- Closes a small gearmotor on the side of the driven wheel, and carries the outer end of its shaft.
- Datum: output axis on the seam; x towards the motor, z towards the wheel.
- Opposite half: pegs 1.5 across and 2 high at (-9.9, ±8.4); pilot holes 6.5 deep for 1.7 x 8 tapping screws at (26, ±8.4).
- Output shaft: 5.4 journal, gear face at z = 7.6, 8.6 N from the wheel.
- Gear pin: 2 across at x = 12, top at z = 9.8, needs steadying.
- Gears to clear: 19.2 across at x = 0, up to z = 7.6; 15.6 across at x = 12, up to z = 2.9, with a pinion 7.4 across up to z = 7.6.
- Motor: 20.1 across, 15.1 over flats, front at x = 29.5, boss 6.1.
- Mounting plate against the outer face at z = 9.4: M3 bolts at (20.5, ±8.75), and an upright slot 4.4 wide at x = 12.
- Motor strap, 0.8 thick, with an eye 5.4 wide, hooks on near x = 35.
- Indoors, greased; 40,000 a year.

The gear pin ends at z = 9.8, beyond the outer face at 9.4, so the lid needs a bump there. I make it a round locator, 4.2 across and 2 high, which also enters the mounting plate's slot. One feature covers the pin and positions the gearmotor.

The shaft runs directly in the wall, thickened by a 0.3 mm boss to 1.6 mm. Its lead-ins leave 1.0 mm of bearing, so the pressure is 8.6 / (5.4 x 1.0) = 1.6 MPa, low enough for a slow greased journal in ABS. The bore is 5.6, and the gear face has 0.2 mm of float.

Screw heads seat only 2.5 mm above the seam, down deep wells, so that 5.5 mm of an 8 mm screw reaches into the other half. The peg holes are 0.06 mm larger than the pegs. Everything draws along z, so the mould needs no slides.

The part in CadQuery (millimetres):

```python
"""Gearbox lid. The half on the wheel's side, with the screw seats and the boss over the fixed pin."""

import cadquery as cq
from math import radians, tan

DRAFT = 0.75  # degrees, on moulded walls
LEAD_IN = 0.3  # chamfer on bores and shaft ends
PLAY = 0.2  # running clearance in a moulded bore
M3_HOLE = 3.2
BOX_NOSE, BOX_END, BOX_H, BOX_T, BOX_CORNER, BOX_WALL = 13, 29.5, 23, 18.8, 4.5, 1.3
BOX_INSIDE = BOX_T / 2 - BOX_WALL
NECK_END, NECK_D, NECK_FLATS = 41, 22.4, 17.3
HOOK_X, HOOK_POST, HOOK_LIP, HOOK_W, HOOK_T = 35, 1.3, 1.2, 5, 1
MOUNT_X, MOUNT_PITCH, BOSS_D, BOSS_CORNER_R = 20.5, 17.5, 5.4, 3.6  # the TT gearmotor's M3 mounting holes
SCREW_X, SCREW_Y, SCREW_SEAT = 26, 8.4, 2.5  # housing screws
SCREW_HOLE = 1.9
SCREW_HEAD_D = 3.2
PEG_X, PEG_Y, PEG_D, PEG_H, PEG_BOSS_D = -9.9, 8.4, 1.5, 2, 3.8
LOCATOR_D, LOCATOR_H = 4.2, 2  # pilots the gearbox in its outer bracket
LID_PANEL = (12, 5)
LID_PANEL_AT = (10.5, -7.5)
PANEL_DEPTH = 0.2
SHAFT_D = 5.4
JOURNAL_BOSS_D, JOURNAL_BOSS_H, END_FLOAT = 8.2, 0.3, 0.2
PIN_D = 2
FIXED_PIN_L = 18
FIXED_PIN_FOOT = -8.2
PIN_BOSS_D = 4.6
MODULE = 0.6
PINION_TEETH, WHEEL_TEETH = 10, 30  # crown gear to first gear, and second gear to output gear
CENTRES = MODULE * (PINION_TEETH + WHEEL_TEETH) / 2
MOTOR_D = 20.1
MOTOR_FLATS = 15.1
MOTOR_BOSS_D = 6.1
STRAP_T = 0.8
HOOK_UNDERSIDE = NECK_FLATS / 2 + STRAP_T + 0.3


def both(x, y):
    """A place and its twin across the centre line."""
    return [(x, y), (x, -y)]


def turned(points):
    """A body of revolution about z through (radius, z) points."""
    return cq.Workplane("XZ").polyline(points).close().revolve(360, (0, 0, 0), (0, 1, 0))


def bore(d, bottom, top):
    """The room of a bore with a lead-in at both ends."""
    r = d / 2
    return turned([(0, bottom), (r + LEAD_IN, bottom), (r, bottom + LEAD_IN), (r, top - LEAD_IN), (r + LEAD_IN, top), (0, top)])


def drafted_post(d, foot, tip):
    """A round boss or core pin, d across at its tip and wider at its foot."""
    return turned([(0, foot), (d / 2 + abs(tip - foot) * tan(radians(DRAFT)), foot), (d / 2, tip), (0, tip)])


def half_barrel(d, flats, start, end):
    """The upper half of a flat-sided barrel along x."""
    block = (
        cq.Workplane(origin=((start + end) / 2, 0, 0))
        .rect(end - start, 2 * BOX_H)
        .extrude(flats / 2, taper=DRAFT)
    )
    return (
        cq.Workplane("YZ", origin=(start - 1, 0, 0))
        .circle(d / 2)
        .extrude(end - start + 2)
        .intersect(block)
    )


def gear_room():
    """The hollow of a housing half, clear of its corner bosses."""
    half_w, rear = BOX_H / 2 - BOX_WALL, BOX_END - BOX_WALL
    boss_x, boss_y = MOUNT_X - BOSS_D / 2, SCREW_Y - BOSS_D / 2
    peg_x, peg_y = PEG_X + PEG_BOSS_D / 2, PEG_Y - PEG_BOSS_D / 2
    side = [(BOX_WALL - BOX_NOSE, peg_y), (peg_x, peg_y), (peg_x, half_w), (boss_x, half_w), (boss_x, boss_y), (rear, boss_y)]
    radii = [0.6, PEG_BOSS_D / 2, 0.6, 0.6, BOSS_CORNER_R, 0.6]
    points = [(x, -y) for x, y in side] + side[::-1]
    outline = cq.Sketch().polygon(points + points[:1])
    for corner, radius in zip(side, radii):
        for x, y in both(*corner):
            outline = outline.reset().vertices(cq.NearestToPointSelector((x, y, 0))).fillet(radius)
    return (
        cq.Workplane()
        .placeSketch(outline.reset())
        .extrude(BOX_INSIDE, taper=DRAFT)
        .faces(">Z")
        .edges()
        .fillet(0.35)
    )


def hook_window():
    """The opening through which the mould forms the underside of the hook's lip."""
    return (
        cq.Workplane(origin=(HOOK_X - HOOK_LIP / 2, 0, 0))
        .rect(HOOK_LIP + 0.25, HOOK_W + 0.5)
        .extrude(HOOK_UNDERSIDE, taper=DRAFT)
    )


def housing_half():
    """What case and lid share; it opens towards -z."""
    hook_top = HOOK_UNDERSIDE + HOOK_T
    outline = cq.Sketch().rect(BOX_END + BOX_NOSE, BOX_H).vertices("<X").fillet(BOX_CORNER).reset()
    half = (
        cq.Workplane(origin=((BOX_END - BOX_NOSE) / 2, 0, 0))
        .placeSketch(outline)
        .extrude(BOX_T / 2, taper=DRAFT)
        .faces(">Z")
        .edges()
        .fillet(0.6)
    )
    hook = (
        cq.Workplane(origin=(HOOK_X + (HOOK_POST - HOOK_LIP) / 2, 0, NECK_FLATS / 2))
        .rect(HOOK_POST + HOOK_LIP, HOOK_W)
        .extrude(hook_top - NECK_FLATS / 2, taper=DRAFT)
        .faces(">Z")
        .edges(">X")
        .fillet(HOOK_T)  # the strap rides up this
    )
    motor_boss = (  # centres the motor by its boss
        cq.Workplane("YZ", origin=(BOX_END, 0, 0))
        .circle(MOTOR_BOSS_D / 2 + 0.05)
        .extrude(2 * BOX_WALL, both=True)
    )
    half = (
        half.union(half_barrel(NECK_D, NECK_FLATS, BOX_END - 1, NECK_END))
        .union(hook)
        .cut(hook_window())
        .cut(gear_room())
        .cut(half_barrel(MOTOR_D + PLAY, MOTOR_FLATS + PLAY, BOX_END - 0.1, NECK_END + 1))
        .cut(motor_boss)
        .union(drafted_post(JOURNAL_BOSS_D, BOX_INSIDE, BOX_INSIDE - JOURNAL_BOSS_H))
        .cut(bore(SHAFT_D + PLAY, BOX_INSIDE - JOURNAL_BOSS_H, BOX_T / 2))
    )
    for x, y in both(MOUNT_X, MOUNT_PITCH / 2):
        half = half.cut(drafted_post(M3_HOLE - 0.1, 0, BOX_T / 2).translate((x, y, 0)))
    return half


boss_tip, pin_top = BOX_INSIDE - JOURNAL_BOSS_H, FIXED_PIN_FOOT + FIXED_PIN_L + 2 * END_FLOAT
seat = PIN_D / 2 + 0.05
pin_seat = turned([(0, boss_tip), (seat + LEAD_IN, boss_tip), (seat, boss_tip + LEAD_IN), (seat, pin_top), (0, pin_top)])
lid = (
    housing_half()
    .union(drafted_post(PIN_BOSS_D, BOX_INSIDE, boss_tip).translate((CENTRES, 0, 0)))
    .union(drafted_post(LOCATOR_D, BOX_T / 2, BOX_T / 2 + LOCATOR_H).translate((CENTRES, 0, 0)))
    .cut(pin_seat.translate((CENTRES, 0, 0)))
    .faces(">Z")
    .edges()
    .fillet(0.4)
)

panel = (
    cq.Workplane(origin=(*LID_PANEL_AT, BOX_T / 2))
    .rect(*LID_PANEL)
    .extrude(-PANEL_DEPTH)
    .edges("|Z")
    .fillet(0.5)
)
lid = lid.cut(panel)

r = PEG_D / 2 + 0.03
peg_hole = turned([(0, 0), (r + 0.2, 0), (r, 0.2), (r, PEG_H), (r - 0.1, BOX_INSIDE), (0, BOX_INSIDE)])
for x, y in both(PEG_X, PEG_Y):
    lid = lid.cut(peg_hole.translate((x, y, 0)))

for x, y in both(SCREW_X, SCREW_Y):
    lid = lid.cut(drafted_post(SCREW_HOLE, 0, SCREW_SEAT).translate((x, y, 0)))
    lid = lid.cut(drafted_post(SCREW_HEAD_D + 0.3, BOX_T / 2, SCREW_SEAT).translate((x, y, 0)))

result = lid
```
